Our washing robot drives on wet, sloping glass, and these pads are its feet. They sit on a foam-backed track belt 127 mm wide, one every 88.9 mm, and the foam is slit between them. The belt carries them round pulleys, where the foam's outer face runs at 105 mm radius.

Fourteen pads share 814 N on the glass, and the mean pressure on the tread must stay under 10 kPa. Climbing with the hose in tow needs a grip of 0.58. At a panel edge one pad can briefly carry 410 N.

They see sun, purified water and grit, and must not scratch. The yearly need is 2,000.

Grip on wet glass depends on getting the water out from under the rubber. Grooves 2.5 mm wide cut the tread into 16 triangles, so water anywhere under the pad has only about 10 mm to go to a groove or an edge.

The grooves still leave about 8,800 mm² of tread. With 58 N on each pad that is 6.6 kPa.

The pad is 84 mm long and as wide as the belt, which leaves 4.9 mm to the next one for bending round the pulleys. It is 6 mm thick. The grooves are 2 mm deep, so 4 mm stays whole behind them, and that side is glued to the foam.

EPDM stands sun and water. At 2,000 a year a two-plate mould pays. It parts on the glued face, which stays flat. Wet grip has to be tested before the tread is fixed.

CAD program (build123d, mm):

```python
"""Pad."""

import math
from functools import cache
from build123d import *

BELT_W = 127
PAD_T = 6
PAD_L = 84
PAD_GROOVE_W, PAD_GROOVE_H = 2.5, 2
ON = (Align.CENTER, Align.CENTER, Align.MIN)


@cache
def make_pad():
    """Rubber tread, grooved into triangles that let the water out."""
    cell = (PAD_L / 2, BELT_W / 2)
    with BuildPart() as pad:
        Box(PAD_L, BELT_W, PAD_T, align=ON)
        with BuildSketch(Plane.XY.offset(PAD_T)):
            Rectangle(PAD_GROOVE_W, BELT_W)
            with Locations(*[(0, k * cell[1] / 2) for k in (-1, 0, 1)]):
                Rectangle(PAD_L, PAD_GROOVE_W)
            with Locations(*[(0, k * cell[1] / 2) for k in (-1, 1)]):
                for s in (-1, 1):
                    Rectangle(math.hypot(PAD_L, cell[1]) + 2, PAD_GROOVE_W, rotation=s * math.degrees(math.atan2(cell[1], PAD_L)))
        extrude(amount=-PAD_GROOVE_H, mode=Mode.SUBTRACT)
    return pad.part


result = make_pad()
```
